At each end of a steering kingpin's sleeve, something must carry the wheel's vertical load from a dry polymer bush to the fork, while the kingpin's nut clamps sleeve and fork solid. From the sleeve's end: the sleeve is 11.97 mm outside, 8.2 mm inside, 65 mm long and ground; the bush's flange, 20 mm across, runs 1.5 mm back from that end; the fork's inner faces are 69.5 mm apart, and the assembled stack has to slide in between them; an M8 screw passes through. Up to 1.3 kN comes from a wheel, in wet and grit without grease, and 240 pieces are needed a year.

The running face needs to stay smooth without grease or a coating that could wear through, so the washer is turned from 303 stainless bar. It is 24 mm across, which covers the 20 mm flange all round. At 1.3 kN the flange sees about 6.5 MPa.

A recess 1.5 mm deep and 11.94 mm across presses 0.03 mm tight onto the sleeve, so the washer stays on and square during assembly. The nut's force passes from the sleeve's end through the remaining 1.5 mm into the fork and never reaches the bush. Recess and running face are cut in one chucking, which keeps them true to each other.

With 3 mm thickness the stack is 68 mm long, 1.5 mm less than the fork, which leaves room for shims. A 1 mm chamfer on the outer edge leads it in.

The part in CadQuery (millimetres):

```python
"""Thrust washer. z = 0 is the face that a bush's flange runs on; the large chamfer leads it into the fork."""

import cadquery as cq

SLEEVE_D = 12
THRUST_D, THRUST_T, THRUST_RECESS, THRUST_BORE = 24, 3, 1.5, 8.4

result = (
    cq.Workplane("XY")
    .circle(THRUST_D / 2)
    .extrude(THRUST_T)
    .faces(">Z").edges().chamfer(1)
    .faces("<Z").edges().chamfer(0.3)
    .faces("<Z").workplane()
    .cboreHole(THRUST_BORE, SLEEVE_D - 2 * 0.03, THRUST_RECESS)  # 0.03 tight on the sleeve
    .faces("<Z").edges(cq.selectors.RadiusNthSelector(0)).chamfer(0.2)
    .faces(">Z").edges(cq.selectors.RadiusNthSelector(0)).chamfer(0.4)
)
```
